We need the wall that joins the front plate and the back of a metal guitar body. Seen from the front, with the origin on the cone's axis and y toward the neck, both plates have these half-outline corners (x, y, radius): (58, 293, 140), (151, 269, 70), (105, 125, 60), (183, 27, 245), (179, -144, 100), (61, -172, 330). The body is 80 mm deep; each brass plate has a lip stepped in 0.9 mm, and the wall must stop on the steps, 5 mm from either face, and lie flush over 0.1 mm of solder. At the neck end a 25 mm square stick passes in, centred 40.2 mm below the front face, and needs at least 1 mm to spare all round. A 3.5 mm screw enters the tail at x = 0, 20 mm below the face. The neck's heel and the tail hook press on the ends with up to 830 N. It is mirror bright, and 1,500 are made a year.

The 0.9 mm steps less 0.1 mm of solder leave 0.8 mm for the wall, so it is 0.8 mm sheet. Brass C260 solders to the plates and takes the same chrome. The strip is 70 mm high, from 5 to 75 mm below the front face, and about 1.43 m long.

It is laser cut flat with its openings and then rolled round the outline, which is all tangent arcs and straights, so there are no kinks to form. The ends are butt welded at the middle of the tail. The outline is straight there, and a lap would stand proud of the plates.

The window for the stick is 27 x 29 mm: 1 mm to spare at each side and 2 mm above and below. The tail screw gets a 4 mm hole. It falls on the seam, so each end of the strip carries half of it. The heavy end loads are not left to this thin wall alone: its joints with the plates share them, and that needs a test.

The part in CadQuery (millimetres):

```python
"""Side."""

import cadquery as cq

SHEET = 0.8
NECK_END, TAIL_END, DEPTH = 293, -172, 80
BOUTS = [(58, NECK_END, 140), (151, 269, 70), (105, 125, 60), (183, 27, 245), (179, -144, 100), (61, TAIL_END, 330)]
SEAM = 0.2
SIDE_EDGE = 5
SHELF_Z = -25
WELL_T = 1.2
BUTTON_Z = -20
STICK = 25
SHIM_T = 1.5
WINDOW = (STICK + 2, STICK + 4)
STICK_Z = SHELF_Z - WELL_T - SHIM_T - STICK / 2
CLEAR = {2.2: 2.4, 3: 3.2, 3.5: 4}


def both_sides(half):
    return [*[(-x, *rest) for x, *rest in half], *reversed(half)]


def outline(corners):
    face = cq.Face.makeFromWires(cq.Wire.makePolygon([cq.Vector(x, y, 0) for x, y, _ in corners], close=True))
    for x, y, radius in corners:
        corner = min(face.Vertices(), key=lambda v: (v.Center() - cq.Vector(x, y, 0)).Length)
        face = face.fillet2D(radius, [corner])
    return face.outerWire()


body_outline = outline(both_sides(BOUTS))

side = (
    cq.Workplane("XY")
    .newObject([body_outline, *body_outline.offset2D(-SHEET)])
    .toPending()
    .extrude(2 * SIDE_EDGE - DEPTH)
    .translate((0, 0, -SIDE_EDGE))
)
seam = cq.Workplane("XY", origin=(0, TAIL_END, -DEPTH / 2)).box(SEAM, 10, 2 * DEPTH)
window = cq.Workplane("XY", origin=(0, NECK_END, STICK_Z)).box(WINDOW[0], 10, WINDOW[1])  # window for the neck stick
button_hole = cq.Workplane("XZ", origin=(0, TAIL_END, BUTTON_Z)).circle(CLEAR[3.5] / 2).extrude(5, both=True)

result = side.cut(seam).cut(window).cut(button_hole)
```
